A 17.5 kg starter battery, 278 mm long, 175 mm wide and 190 mm high, must stay in its tray while a field robot crosses ruts that throw it upward with three times its weight. Two long M8 bolts rise from the tray, 100 mm either side of the battery's middle and just outside its long sides, and this part ties them together over the top. The terminals lie 110 mm from the middle along the length, toward one long side, and may not be touched; acid mist and rain reach the place, and one is needed a year.

A flat bar across the middle of the battery is enough, and it comes off with two bolts. It is 230 mm long, which leaves 15 mm beyond each bolt's centre, and 40 mm wide. The terminals then stay about 80 mm from its edge, so it cannot bridge them even if it shifts in its holes.

The upward throw is 17.5 x 9.81 x 3 = 515 N. Spread over the battery's width, it bends the bar with 14.5 N m. At 40 x 4 mm that is 136 MPa, which S235 bears; a 3 mm bar would reach its yield. The holes are 9 mm for the M8 bolts. Corners have a 6 mm radius, to spare hands and the battery's case. It is laser-cut flat and zinc plated against damp. Acid mist eats zinc, so the plated bar still needs a coat of acid-resistant epoxy paint all over before it is fitted.

The model, in CadQuery:

```python
"""Battery bar."""

import cadquery as cq

CLEAR = {8: 9}

BATTERY_BOLTS = [(0, -100), (0, 100)]
BATTERY_BAR_T = 4

result = (
    cq.Workplane("XY")
    .rect(40, 230)
    .extrude(BATTERY_BAR_T)
    .edges("|Z")
    .fillet(6)
    .faces(">Z")
    .workplane(origin=(0, 0, BATTERY_BAR_T))
    .pushPoints(BATTERY_BOLTS)
    .hole(CLEAR[8])
)
```
